At the top of a liquid handler's moving column, a housing is needed for the level-sensing module and its connectors.

X toward the viewer, Y to the right, Z up, from the centre of the column cap's top face (mm).
- It lies on the cap, 74 x 54 and 5 thick, under the cap's own M4 screws at (-3, -19) and (26, 19).
- An M12 gland at (-21, 2), with 7 of thread, passes through it and screws into the cap's full thickness.
- The column is 52 wide and its back is at X -36. A home sensor's tail sticks out of it to X -43, at Y -6, Z -51, and must be covered.
- Module: 36 wide, 26 high, 10 thick. One M3 screw at Z -40 holds it and, outside, a spring clip.
- Two snap-in sockets with 6 mm necks on the right, 12 apart; an 8 mm cable bush on top.
- Leads must be reachable once it is lifted off.
- Ethanol wiping, 5 to 40 °C; 300 a year.

One piece of sheet can be both lid and box. The top runs 89 mm back over the cap and folds down into a rear wall, which folds forward into two sides. That is three bends and no welds. The front and bottom stay open: the column closes the front, and lifting the box off exposes every lead.

The rear wall's inside is 19.5 mm behind the column. The 10 mm module leaves 9.5 mm for wiring. The walls end 61.5 mm below the cap's top, past the home sensor at 51 mm. The sides stop 2 mm short of the column, so they do not rub on it.

The sheet is 1.5 mm thick. That leaves 5.5 mm of the gland's thread, enough to fill the cap's 5 mm. I chose 5052-H32 because it bends without cracking and is light at the end of a moving arm, about 40 g. It is laser-cut with its holes, bent, tumbled and anodised.

The part in build123d (millimetres):

```python
"""Sensor box. Axes as in the brief, but the origin is the centre of the cap's underside, 5 mm below the brief's datum."""

from collections import namedtuple
from build123d import *

X, Y, Z = Vector(1, 0, 0), Vector(0, 1, 0), Vector(0, 0, 1)
CUT, BOTH = Mode.SUBTRACT, (-1, 1)
CLEAR = {3: 3.4, 3.5: 3.9, 4: 4.5, 5: 5.5, 6: 6.6}
COUNTERBORE = {3: 6.5, 4: 7.5, 5: 9, 6: 11}
HEADS = {"ISO4762": {3: (5.5, 3), 4: (7, 4), 5: (8.5, 5), 6: (10, 6)}, "ISO7045": {3: (5.6, 2.4), 4: (8, 3.1)},
         "ISO7380": {3: (5.7, 1.65), 4: (7.6, 2.2)}, "TAPPING": {3.5: (6.6, 2.9)}}
BASE_T = 4
DECK = 48
SHEET = 2
CAB_W = 142
SEAM = 304
SIDE, INSIDE = CAB_W / 2, CAB_W / 2 - SHEET
NOSE = 529
COVER_T = 4
COVER_FLOOR = 10
BOARD_SIZE, BOARD_HOLES, STANDOFF_H = (200, 130, 1.6), (94, 118), 10
BEAM_L = 694
BEAM_H = 136
BEAM_BACK = 8
BEAM_T = 4
BEAM_PORTS = (44, 82, 94)  # middle and pitches
UPRIGHT = (132, 30, 282)
ARM_L, ARM_W, ARM_H, ARM_T, ARM_SEAT = 464, 60, 54, 3, -24
CARRIAGE_L = 63
CARRIAGE_H = 76
PLATE_T = 6
X_SCREW = 32
CHAIN_R = 25
CHAIN_AT = (20, 350)
Y_CARRIAGE_L = 62
Y_CARRIAGE_SIDE = 20
CLAMP_FACE = 40
CLAMP_H = 46
JAW_T = 6
Y_RANGE = (-4, 336)
HEIGHT_RANGE = (-158, 1)
NUT_FLANGE = 4
STATION_Y = Y_RANGE[0] + 2
Guide = namedtuple("Guide", "width height top block_w block_l")
WIDE_21, WIDE_12 = Guide(37, 11, 21, 68, 59), Guide(24, 8.5, 14, 40, 60)
NEMA17, NEMA23 = (42.3, 31, 22), (56.4, 47.14, 38.1)  # face, hole pitch, pilot
COLUMN_D, COLUMN_W, COLUMN_H, COLUMN_T, END_T = 72, 52, 324, 4, 5
SLOT_Y = -3
BELT_X = -4
BELT_Y = 10.5
DRIVE_Z = 50
IDLER_Z = 303.5
PULLEY_D = 13.6
BELT_T = 1.2
BELT_PLATE = (18.6, 19, 5)
BELT_BACK = BELT_X + PULLEY_D / 2 + BELT_T
SLIDE_Z = 229
SLIDE_FRONT = 29
HOLDER_X = (40, 61)
HOLDER_H = 40
PROBE_AT = (47, -11)
BOX_BACK = -57
BOX_H = 63
THIN = 1.5
GLAND_AT, LEAD_AT = (-21, 2), (-46, 2)
PLATE_BACK = -15
PLATE_Z = (-240, 60)
EAR_T = 6
THRUST_H = 5
FINGER_TOP = -109
FINGER_H = 8
PUMP_SCREW, PUMP_RAIL_Y, SHELF, ANGLE = -42, 32, -192, (50, 30, 5, 68)
INJECTOR_D = 165
INJECTOR_W = 190
INJECTOR_LIP = 14
INJECTOR_VALVE = (44, 40)
BAR_T = 12
CAB = Pos(7, 83, DECK)
BEAM = CAB * Pos(41, SIDE, 208)
POST = Pos(81, BEAM.position.Y + BEAM_L, DECK)
ARM = BEAM * Pos(WIDE_21.top + CARRIAGE_L + PLATE_T, 42, 0)
CARRIAGE = ARM * Pos(56, 0, 0)
COLUMN = CARRIAGE * Pos(0, CLAMP_FACE + COLUMN_W / 2, -24)
SLIDE = COLUMN * Pos(0, 0, SLIDE_Z)
CAP = COLUMN * Pos(0, 0, COLUMN_H)
PROBE = SLIDE * Pos(*PROBE_AT, 0)
PUMP = CAB * Pos(NOSE - COVER_T + 1, 0, 254)
PUMP_SLIDE = PUMP * Pos(PUMP_SCREW, 0, FINGER_TOP - FINGER_H)
RINSE = Pos(PROBE.position.X + STATION_Y, 362, DECK + SHEET)
INJECTOR = Pos(107.5, 743, DECK)
BAR = Pos(RINSE.position.X, POST.position.Y, 163)


def on(origin, way, *points):
    """Places at points of a sub-assembly, their z pointing out of the face."""
    return [origin * Plane(p, Y if abs(way.X) > 0.5 else X, way).location for p in points]


def grid(place, dx, dy, nx=2, ny=2):
    return [place * Pos((i - (nx - 1) / 2) * dx, (j - (ny - 1) / 2) * dy) for i in range(nx) for j in range(ny)]


FLIP = Rot(180, 0, 0)
[X_RAIL] = on(BEAM, X, (0, BEAM_L / 2, 0))
[X_BLOCK] = on(BEAM, X, (0, ARM.position.Y - BEAM.position.Y, 0))
[X_MOTOR] = on(BEAM, Y, (X_SCREW, -SHEET, 0))
[X_NUT] = on(BEAM, Y, (X_SCREW, ARM.position.Y - BEAM.position.Y + ARM_W / 2, 0))
[X_BEARING] = on(BEAM, Y, (X_SCREW, BEAM_L + UPRIGHT[1], 0))
[Y_RAIL], [Y_BLOCK] = on(ARM, Y, (222, ARM_SEAT, 0)), on(CARRIAGE, Y, (0, ARM_SEAT, 0))
[Y_MOTOR], [Y_NUT] = on(ARM, X, (-PLATE_T, 0, 0)), on(CARRIAGE, -X, (-Y_CARRIAGE_L / 2, 0, 0))
[Z_MOTOR, IDLER] = on(COLUMN, -Y, (BELT_X, COLUMN_W / 2, DRIVE_Z), (BELT_X, COLUMN_W / 2 - COLUMN_T, IDLER_Z))
[BELT_CLAMP] = on(SLIDE, -X, (BELT_BACK, BELT_Y, 40))
PUMP_RAIL, PUMP_BLOCK = [p * Rot(0, 0, 90) for p in on(PUMP, -X, (PLATE_BACK, PUMP_RAIL_Y, -125), (PLATE_BACK, PUMP_RAIL_Y, FINGER_TOP - FINGER_H + 20))]
PUMP_MOTOR, PUMP_NUT = PUMP * Pos(PUMP_SCREW, 0, SHELF - ANGLE[2]), PUMP_SLIDE * Pos(0, 0, WIDE_12.block_w) * Rot(0, 0, 55)
VALVE_MOTOR, ROTOR = on(PUMP, X, (PLATE_BACK, 0, 0), (THRUST_H / 2, 0, 0))
BOARD, SUPPLY = on(CAB, -Y, (270, SIDE - STANDOFF_H, 110), (270, INSIDE, 237))
CHAIN_ENDS = [BEAM * Pos(*CHAIN_AT, BEAM_T - BEAM_H / 2),
              BEAM * Pos(CHAIN_AT[0] + 2 * CHAIN_R, ARM.position.Y - BEAM.position.Y + 4, -CARRIAGE_H / 2) * Rot(0, 180, 0)]
[CONDUIT_CLIP] = on(BEAM, -X, (-BEAM_BACK, 398, 35))
[Z_SENSOR], [PUMP_SENSOR] = on(COLUMN, X, (COLUMN_T - COLUMN_D / 2, -6, 278)), on(PUMP, -X, (PLATE_BACK, 0, FINGER_TOP + 1.5))
[LAMP], EARTH = on(CAB, X, (NOSE - COVER_T, -29, 314)), CAB * Pos(45, -10, SHEET)
[PUMP_EARTH] = on(PUMP, -X, (PLATE_BACK, -32, -50))
[INJECTION_VALVE] = on(INJECTOR, X, (INJECTOR_D / 2 - SHEET, *INJECTOR_VALVE))
BRACKET = COLUMN * Pos(46, COLUMN_W / 2 + 41, DRIVE_Z)
[BOX_FACE] = on(CAP, -X, (BOX_BACK, 0, -35))
SENSING_PLUG, VALVE_PLUG = on(CAP, Y, *[(BOX_BACK + 12, COLUMN_W / 2, z) for z in (-10, -22)])
Screws = namedtuple("Screws", "standard d length grip places")
SCREWS = {
    "Chassis screw": Screws("ISO7045", 4, 6, SHEET, grid(CAB * Pos(215, -5, 0), 370, 90)),
    "Side screw": Screws("ISO7045", 4, 8, SHEET, on(CAB, -Y, *[(12.5, -INSIDE, 31 + 112 * k) for k in range(3)])),
    "Cover screw": Screws("ISO7045", 4, 8, SHEET, [p for s in BOTH for p in on(CAB, Y * s, *[(36 + 185 * k, s * INSIDE, SEAM + 8) for k in range(3)])]),
    "Front cover screw": Screws("ISO4762", 4, 16, COVER_FLOOR, grid(CAB * Pos(455, 0, 0), 0, 108, 1)),
    "Lip screw": Screws("TAPPING", 3.5, 9.5, SHEET, on(CAB, Y, (422, INSIDE, 13))),
    "Stud screw": Screws("ISO4762", 5, 12, SHEET, on(CAB, -Y, (52, SIDE, 362), (404, SIDE, 362))),
    "Bond screw": Screws("ISO7045", 4, 8, 0.8, [PUMP_EARTH]),
    "Earth screw": Screws("ISO7045", 4, 8, SHEET + 0.8, [EARTH * Pos(0, 0, -SHEET)]),
    "Board screw": Screws("ISO7045", 3, 6, BOARD_SIZE[2], grid(BOARD, *BOARD_HOLES, 3)),
    "Upright screw": Screws("ISO4762", 6, 16, BASE_T, grid(POST * Pos(0, UPRIGHT[1] / 2) * FLIP, 92, 0, 2, 1)),
    "Beam screw": Screws("ISO4762", 6, 16, SHEET, grid(on(BEAM, -Y, (BEAM_PORTS[0], 0, 0))[0], *BEAM_PORTS[1:])),
    "Beam end screw": Screws("ISO4762", 6, 35, 23, grid(on(BEAM, Y, (BEAM_PORTS[0], BEAM_L, 0))[0], *BEAM_PORTS[1:])),
    "X rail screw": Screws("ISO4762", 4, 12, 5.7, grid(X_RAIL, 50, 22, 13)),
    "X block screw": Screws("ISO4762", 5, 25, 19, grid(X_BLOCK * Pos(0, 0, WIDE_21.top), 29, 60)),
    "X motor screw": Screws("ISO4762", 4, 10, 5, grid(X_MOTOR * FLIP, NEMA23[1], NEMA23[1])),
    "X nut screw": Screws("ISO4762", 3, 10, NUT_FLANGE, grid(X_NUT, 0, 22, 1)),
    "End bearing screw": Screws("ISO7380", 4, 12, 4, grid(X_BEARING, 0, 32, 1)),
    "Chain screw": Screws("ISO7380", 3, 6, 2, [p for end in CHAIN_ENDS for p in grid(end * Pos(0, -30.5), 9, 0, 2, 1)]),
    "Conduit screw": Screws("ISO7045", 4, 6, 1, [CONDUIT_CLIP * Pos(14, 0)]),
    "Arm plate screw": Screws("ISO4762", 4, 16, PLATE_T, grid(Y_MOTOR, 68, 40)),
    "Arm screw": Screws("ISO4762", 4, 20, PLATE_T, grid(on(ARM, -X, (0, 0, 0))[0], 51, 40)),
    "Arm cap screw": Screws("ISO7380", 3, 8, ARM_T, on(ARM, -Z, *[(ARM_L - 5, s * 14, ARM_T - ARM_H / 2) for s in BOTH])),
    "Y rail screw": Screws("ISO4762", 4, 10, 4, grid(Y_RAIL, 40, 0, 10, 1)),
    "Y block screw": Screws("ISO4762", 3, 20, 17, grid(Y_BLOCK * Pos(0, 0, WIDE_12.top), 28, 28)),
    "Y motor screw": Screws("ISO4762", 3, 10, PLATE_T, grid(Y_MOTOR, NEMA17[1], NEMA17[1])),
    "Y nut screw": Screws("ISO4762", 3, 10, NUT_FLANGE, grid(Y_NUT, 0, 22, 1)),
    "Z clamp screw": Screws("ISO4762", 4, 20, 13, grid(on(CARRIAGE, Y, (0, Y_CARRIAGE_SIDE, 0))[0], 46, 12)),
    "Jaw screw": Screws("ISO4762", 4, 16, JAW_T + 1, on(CARRIAGE, X, (COLUMN_D / 2 - 1, 35.5, 0))),
    "Stop screw": Screws("ISO4762", 3, 5, 0, on(CARRIAGE, -Y, (-3, CLAMP_FACE, (CLAMP_H + HEADS["ISO4762"][3][0]) / 2 - HEIGHT_RANGE[0]))),
    "Z motor screw": Screws("ISO4762", 4, 10, 5, grid(Z_MOTOR * FLIP, NEMA23[1], NEMA23[1])),
    "Idler screw": Screws("ISO7380", 4, 8, COLUMN_T, [IDLER * FLIP]),
    "Belt screw": Screws("ISO4762", 3, 10, BELT_PLATE[2], grid(BELT_CLAMP, 13, 0, 2, 1)),
    "Holder screw": Screws("ISO4762", 3, 40, HOLDER_X[1] - SLIDE_FRONT + 0.5, grid(on(SLIDE, X, (SLIDE_FRONT, SLOT_Y, HOLDER_H / 2))[0], 0, 22, 1)),
    "Column cap screw": Screws("ISO7380", 4, 16, END_T + THIN, on(CAP, Z, (-3, -19, 0), (26, 19, 0))),
    "Z foot screw": Screws("ISO7380", 4, 12, 2.5, on(COLUMN, -Z, (-3, -19, 0), (26, 19, 0))),
    "Spring clip screw": Screws("ISO7045", 3, 6, THIN + 0.6, [BOX_FACE * Pos(0, 0, -THIN)]),
    "Bracket screw": Screws("ISO7380", 3, 6, THIN, grid(Z_MOTOR * Pos(0, 0, -41) * FLIP, 0, 32, 1)),
    "Solenoid screw": Screws("ISO7380", 3, 6, THIN, on(BRACKET, -X, (0, -27, -16), (0, -27, 6))),
    "Pump screw": Screws("TAPPING", 3.5, 13, 6, grid(on(PUMP, -X, (PLATE_BACK + 6, 0, sum(PLATE_Z) / 2))[0], 70, 284)),
    "Pump rail screw": Screws("ISO4762", 4, 10, 4, grid(PUMP_RAIL, 40, 0, 3, 1)),
    "Pump block screw": Screws("ISO4762", 3, 12, 9, grid(PUMP_BLOCK * Pos(0, 0, WIDE_12.top), 28, 28)),
    "Pump nut screw": Screws("ISO4762", 3, 10, NUT_FLANGE, grid(PUMP_NUT, 0, 22, 1)),
    "Pump motor screw": Screws("ISO4762", 3, 10, ANGLE[2], grid(PUMP_MOTOR, NEMA17[1], NEMA17[1])),
    "Angle screw": Screws("ISO4762", 4, 12, ANGLE[2], grid(on(PUMP, -X, (PLATE_BACK, 0, SHELF - 22))[0], 54, 0, 2, 1)),
    "Valve motor screw": Screws("ISO4762", 3, 8, 2, grid(VALVE_MOTOR * Rot(0, 0, 90) * FLIP, 50, 0, 2, 1)),
    "Valve screw": Screws("ISO4762", 4, 16, EAR_T, on(PUMP, X, (0, -22.5, 0), (0, 22.5, 0))),
    "Pump sensor screw": Screws("ISO7380", 3, 16, 8, grid(PUMP_SENSOR * Pos(0, -22), 0, 20, 1)),
    "Injector screw": Screws("ISO7045", 4, 6, SHEET, grid(INJECTOR * Pos(-(INJECTOR_D + INJECTOR_LIP) / 2, 0), 0, 150, 1)),
    "Injector cover screw": Screws("ISO7045", 4, 8, SHEET, [p for s in BOTH for p in grid(on(INJECTOR, Y * s, (0, s * (INJECTOR_W / 2 - SHEET), 14))[0], 135, 0, 2, 1)]),
    "Injection valve screw": Screws("ISO7380", 4, 10, 2 * SHEET, grid(INJECTION_VALVE, 0, 44, 1)),
    "Port bar screw": Screws("ISO4762", 5, 40, UPRIGHT[1], on(BAR, Y, (-132, 0, -BAR_T / 2), (-99, 0, -BAR_T / 2))),
}


def span(size):
    return size if isinstance(size, tuple) else (-size / 2, size / 2)


def block(x, y, z, mode=Mode.ADD):
    """Each size is (from, to), or a length about the origin."""
    spans = [span(s) for s in (x, y, z)]
    with Locations(tuple(sum(s) / 2 for s in spans)):
        Box(*[abs(b - a) for a, b in spans], mode=mode)


def boss(d, z, places=(Pos(),), origin=Pos(), mode=Mode.ADD):
    with Locations(*[origin.inverse() * p * Pos(0, 0, sum(z) / 2) for p in places]):
        Cylinder(d / 2, abs(z[1] - z[0]), mode=mode)


def hole(d, z, places=(Pos(),), origin=Pos()):
    boss(d, z, places, origin, CUT)


def cleared(origin, *names, sunk=0):
    for s in map(SCREWS.get, names):
        hole(CLEAR[s.d], (0, s.grip), s.places, origin)
        if sunk:
            hole(COUNTERBORE[s.d], (s.grip, sunk), s.places, origin)


def flange(corner, out, up, width, leg, t=SHEET, wing=0):
    """A right-angled bend of inside radius t and its leg; corner is the middle of the outer mould line."""
    plane = Plane(corner, out, out.cross(up))
    with BuildPart() as bent:
        with BuildSketch(plane):
            with Locations((-2 * t, 2 * t)):
                Circle(2 * t)
                Circle(t, mode=CUT)
            Rectangle(2 * t, 2 * t, align=(Align.MAX, Align.MIN), mode=Mode.INTERSECT)
        extrude(amount=width / 2, both=True)
        with Locations(plane):
            block((-t, 0), (2 * t, leg), width + 2 * wing)
    add(bent.part)


top = END_T + THIN
with BuildPart() as part:
    block((BOX_BACK, BOX_BACK + THIN), COLUMN_W - 4 * THIN, (top - BOX_H, top - 2 * THIN))
    flange((BOX_BACK, 0, top), Z, X, COLUMN_W - 4 * THIN, 89, THIN, 2 * THIN)
    for s in BOTH:
        flange((BOX_BACK, s * COLUMN_W / 2, top - THIN - BOX_H / 2), Y * s, X, BOX_H - 2 * THIN, 19, THIN)
    hole(12.5, (0, top), [Pos(*GLAND_AT)])
    hole(8, (0, top), [Pos(*LEAD_AT)])
    hole(6, (-THIN, 0), [SENSING_PLUG, VALVE_PLUG], CAP)
    cleared(CAP, "Column cap screw", "Spring clip screw")

result = part.part
```
